Design the piece that hangs a 4 kg switchgear box on the back of a robot's stand. It crosses the flat rear face of an 80 mm wide steel column, and two of them hold each box. From the column's centre line, the box's M6 screws sit 90 mm to either side. They come through 10 mm of box and chassis plate and are 16 mm long. The stand's earth lead also needs an M4 screw here, reachable beside the column, from the side away from the box. In a van the box may see 5 g, about 50 N at each screw. The stand is painted and works in damp air. 600 a year.

A flat bar does it: 210 × 30 × 6 mm in S235, laser-cut with rounded corners, then tapped and welded on.

The thickness comes from the screws. A 16 mm screw through 10 mm of box and plate has 6 mm left, so a 6 mm bar uses all of it and gives one diameter of thread without a nut behind. Bending is light. Each screw stands 50 mm outside the column's edge, so 50 N gives 50 × 50 / (30 × 6² / 6) = 14 MPa.

The M4 earth thread lies 55 mm from the centre. A 9 mm ring terminal there still clears the column's edge by 10 mm. Both bars have the hole, so they are the same part and can't be swapped by mistake. The threads are masked when the welded stand is painted. So is a 12 mm circle round the M4 hole, on the side away from the box, because the earth terminal must sit on bare steel. Once its screw is tight, the joint is coated with grease against rust.

The model, in CadQuery:

```python
"""Hanger."""

import cadquery as cq

CONTROL_BOLTS = (180, 250)
HANGER = (210, 30, 6)
HANGER_EARTH = (55, 0)

HANGER_HOLES = [(x * CONTROL_BOLTS[0] / 2, 0) for x in (-1, 1)]

hanger = (
    cq.Workplane("XY")
    .box(*HANGER, centered=(True, True, False))
    .edges("|Z")
    .fillet(4)
    .faces(">Z")
    .workplane(origin=(0, 0, HANGER[2]))
    .pushPoints(HANGER_HOLES)
    .hole(6)
    .faces(">Z")
    .workplane(origin=(0, 0, HANGER[2]))
    .pushPoints([HANGER_EARTH])
    .hole(4)
)

result = hanger
```
